This is the clockwise blade (seen from above) for a beginner's quadcopter. Two make a rotor and each craft has two such rotors: 800,000 a year.

Datum: the rotor axis, with z 0 at the top face of the arm below, in mm. The blade swings freely on an upright pin, 2 in diameter, at radius 6. It has the space between a plate at z 5.2 and a cap at z 7.5. A column of 4 diameter stands on the axis.

Keep the tip within radius 60. The hull's edge comes under the sweep beyond radius 57 and stands up to z 3. The arm is at z 0, and its pod rises to z 2 within radius 8.

At 7,000 rpm each blade should lift about 0.27 N for 2.8 mN m. It will hit curtains, walls and fingers, so it must survive bending, and its edges mustn't be sharp.

Polypropylene, injection moulded: it bends in a crash where a stiffer plastic would snap, and the mould gives the twist for nothing.

The eye is 5.4 mm across and 2 mm thick, with a 2.2 mm hole, so it swings freely on its pin and has 0.3 mm of height to spare. A blade of about 0.5 g with its centre near 33 mm pulls with 0.0005 x 0.033 x 733² = 9 N at 7,000 rpm. Over the eye's 6.4 mm² that is 1.4 MPa, and the same pull holds the blade straight.

The tip is at radius 58. Pitch falls from 27° at radius 21 to 12° at the tip, because the tip moves faster through the air. Measured in plan, the chord is 14.2 mm at most, with 8% camber. Thickness goes from 1.5 mm at the root to 0.85 mm, and the edges are 0.7 mm, blunt enough for fingers. The blade rises 2.6 mm towards its tip, which carries it well over the hull's edge.

The part in CadQuery (millimetres):

```python
"""Blade A. The origin is on the axis of the blade's pin, 6 mm out from the rotor axis; x points to the tip, and z is the brief's."""

import math
import cadquery as cq

SIDES = (1, -1)
BLADE_PIN = 2
BLADE_EYE = 5.4
BLADE_ROOT = (5.3, 7.3)
BLADE_ROWS = [(1.5, 1.9, -1.9, 0, 1.5, 0), (4.5, 2.4, -2.6, 5, 1.5, 0), (9, 3.7, -5.6, 21, 1.3, 0.3), (15, 4.6, -8.4, 27, 1.2, 0.6),
              (25, 4.6, -9.6, 23, 1.1, 0.9), (37, 4.6, -9.6, 18, 1.0, 1.5), (47, 3.6, -7, 14, 0.9, 2.2), (52, 1.6, -3.2, 12, 0.85, 2.6)]
BLADE_LAND = 0.7
BLADE_CAMBER = 0.08


def tan(degrees):
    return math.tan(math.radians(degrees))


def camber_line(lead, trail, pitch, rise):
    """Trailing edge, crest and leading edge of a section's mean line."""
    z = sum(BLADE_ROOT) / 2 + rise
    return [(y, z + y * tan(pitch) + bow * BLADE_CAMBER * (lead - trail) * min(pitch / 10, 1))
            for y, bow in ((trail, 0), ((lead + trail) / 2, 1), (lead, 0))]


def blade_section(x, lead, trail, pitch, thick, rise):
    mean = camber_line(lead, trail, pitch, rise)
    upper, lower = ([(y, z + s * t / 2) for (y, z), t in zip(mean, (BLADE_LAND, thick, BLADE_LAND))] for s in SIDES)
    return (
        cq.Workplane("YZ", origin=(x, 0, 0))
        .spline(upper, parameters=[0, 1, 2])
        .lineTo(*lower[2])
        .spline(lower[::-1], parameters=[0, 1, 2])
        .close()
        .val()
    )


def blade():
    """The blade that turns counter-clockwise, seen from above; blade A is its mirror image."""
    eye = (
        cq.Workplane("XY", origin=(0, 0, BLADE_ROOT[0]))
        .circle(BLADE_EYE / 2)
        .circle((BLADE_PIN + 0.2) / 2)
        .extrude(BLADE_ROOT[1] - BLADE_ROOT[0])
    )
    wing = cq.Solid.makeLoft([blade_section(*row) for row in BLADE_ROWS])
    return cq.Workplane(obj=wing).union(eye)


result = blade().mirror("XZ")
```
